Each of a small drone's four motors stands in a slit plastic sleeve, and something has to keep it there. That is this part: 200,000 a year.

Datum: motor axis, heights from the ground. The can is 7 mm in diameter with its face at 18.3, a boss 2.5 mm wide and 0.5 high, and cooling holes on a 2.7 mm radius. The sleeve is 8.4 mm outside and ends at 16.2. Two opposite windows, 3.35 mm wide, end under square ledges at 14.6. Above one of them a 1.8 mm slit runs to the top, and the pressed-in can tends to spread it. At 90 degrees to the windows, two keyways 1.2 mm wide flare to 2.8 at the rim, floors at 14.6.

A flange tops out at 12.8, but the arm that joins it on one side reaches 13.1 right up to the sleeve, and the propeller's hub turns at 19.3. In a crash the motor pushes up with about 1 N. Air must get out, and worn motors get replaced.

This is a snap-on cap, so I want a plastic that flexes and recovers: nylon, PA6, injection moulded. The skirt is 10.2 mm outside with a 0.6 mm wall, and its 9 mm bore leaves room to flex round the sleeve.

The roof bears on the can's face and ends at 18.9, 0.4 mm under the hub. A 3 mm eye clears the boss, and six vents let the air through.

Two barbs, 3 mm wide, catch 0.3 mm under the window ledges. At the slit the barb still has 0.6 mm of ledge on either side. Each barb lies under a vent, so the mould forms it without a slide, and a thin blade down the vent releases it.

Four narrow pads touch the sleeve and stop the slit from opening. Two 1 mm keys drop into the flared keyways and turn the cap until the barbs meet their windows, so it need only be lined up within about 12 degrees.

The part in CadQuery (millimetres):

```python
"""Motor collar."""

import math
import cadquery as cq

SEAT_LEAN = math.tan(math.radians(0.55))  # draft of the sleeve's outside and of the skirt
LEAD_IN = 0.3
POD_FLOOR = 2.3
SLEEVE_D, SLEEVE_TOP = 8.4, 16.2
WINDOW_TOP = 14.6
KEYWAY_W = 1.2
KEYWAY_FLOOR = 14.6
MOTOR_D = 7
MOTOR_L = 16
MOTOR_TOP = POD_FLOOR + MOTOR_L
COLLAR_D, COLLAR_BOTTOM, COLLAR_RIM, COLLAR_ROOF = 10.2, 13.3, 17.9, 0.6
COLLAR_EYE, COLLAR_VENTS, COLLAR_VENT_IN, COLLAR_SPOKE = 3, 6, 2.4, 0.8
COLLAR_BORE, COLLAR_PLAY, COLLAR_LIFT = 9, 0.1, 0.3  # room to flex round the sleeve, round the can, and over the sleeve's top
BARB_W, BARB_CATCH, BARB_LAND, BARB_PLAY, STEADY_W = 3, 0.3, 0.3, 0.2, 1
BARB_TOP = WINDOW_TOP - BARB_PLAY
COLLAR_KEY = KEYWAY_W - 0.2
HUB_TOP = 27.5


def turned(*profile):
    """A solid of revolution about z through (radius, z) corners."""
    return cq.Workplane("XZ").polyline(profile).close().revolve(360, (0, 0, 0), (0, 1, 0))


def sleeve_radius(z):
    return SLEEVE_D / 2 + (SLEEVE_TOP - LEAD_IN - z) * SEAT_LEAN


def sectors(ring, count, width, angle=0):
    """Evenly spaced strips of a ring."""
    strips = cq.Workplane("XY").polarArray(COLLAR_D / 2, angle, 360, count).rect(COLLAR_D / 2, width).extrude(HUB_TOP)
    return ring.intersect(strips)


def make_vent(inner, outer, height):
    """One opening between two spokes, centred on +x."""

    def corner(radius, side):
        angle = math.pi / COLLAR_VENTS - math.asin(COLLAR_SPOKE / 2 / radius)
        return radius * math.cos(angle), side * radius * math.sin(angle)

    return (
        cq.Workplane("XY")
        .moveTo(*corner(inner, -1))
        .lineTo(*corner(outer, -1))
        .threePointArc((outer, 0), corner(outer, 1))
        .lineTo(*corner(inner, 1))
        .threePointArc((inner, 0), corner(inner, -1))
        .close()
        .extrude(height)
        .edges("|Z")
        .fillet(0.3)
    )


def make_motor_collar():
    """Its vented roof holds the can down. Two barbs, each under a vent, snap into the sleeve's windows; a blade down that vent lets go.
    Four pads between barbs and keys close the slit sleeve on the can. The two keys let it seat only where the barbs find their windows."""
    top, step, spigot = MOTOR_TOP + COLLAR_ROOF, SLEEVE_TOP + COLLAR_LIFT, (MOTOR_D + COLLAR_PLAY) / 2
    bore, wall, tip, pad = COLLAR_BORE / 2, COLLAR_D / 2 - 0.3, SLEEVE_D / 2 - BARB_CATCH, sleeve_radius(COLLAR_BOTTOM)
    collar = turned(
        (bore + (step - COLLAR_BOTTOM) * SEAT_LEAN, COLLAR_BOTTOM),
        (COLLAR_D / 2, COLLAR_BOTTOM),
        (COLLAR_D / 2 - (COLLAR_RIM - COLLAR_BOTTOM) * SEAT_LEAN, COLLAR_RIM),
        (MOTOR_D / 2, top),
        (COLLAR_EYE / 2, top),
        (COLLAR_EYE / 2, MOTOR_TOP),
        (spigot, MOTOR_TOP),
        (spigot, step + LEAD_IN / 2),
        (spigot + LEAD_IN / 2, step),
        (bore, step),
    )
    collar = collar.edges("%CIRCLE").filter(lambda e: abs(e.Center().z - COLLAR_RIM) < 1e-4).fillet(0.45)

    vent = make_vent(COLLAR_VENT_IN, bore, top - step).translate((0, 0, step))
    for i in range(COLLAR_VENTS):
        collar = collar.cut(vent.rotate((0, 0, 0), (0, 0, 1), i * 360 / COLLAR_VENTS))

    barbs = turned((bore, COLLAR_BOTTOM), (wall, COLLAR_BOTTOM), (wall, BARB_TOP), (tip, BARB_TOP), (tip, BARB_TOP - BARB_LAND))
    pads = turned((bore, COLLAR_BOTTOM), (wall, COLLAR_BOTTOM), (wall, step), (pad - 0.02, step), (pad, COLLAR_BOTTOM + 2 * LEAD_IN))
    keys = tube(2 * wall, 2 * tip, KEYWAY_FLOOR + COLLAR_LIFT, step)
    return (
        collar.union(sectors(barbs, 2, BARB_W))
        .union(sectors(pads, 4, STEADY_W, 45))
        .union(sectors(keys, 2, COLLAR_KEY, 90))
    )


def tube(outer, inner, bottom, top):
    return turned((inner / 2, bottom), (outer / 2, bottom), (outer / 2, top), (inner / 2, top))


result = make_motor_collar()
```
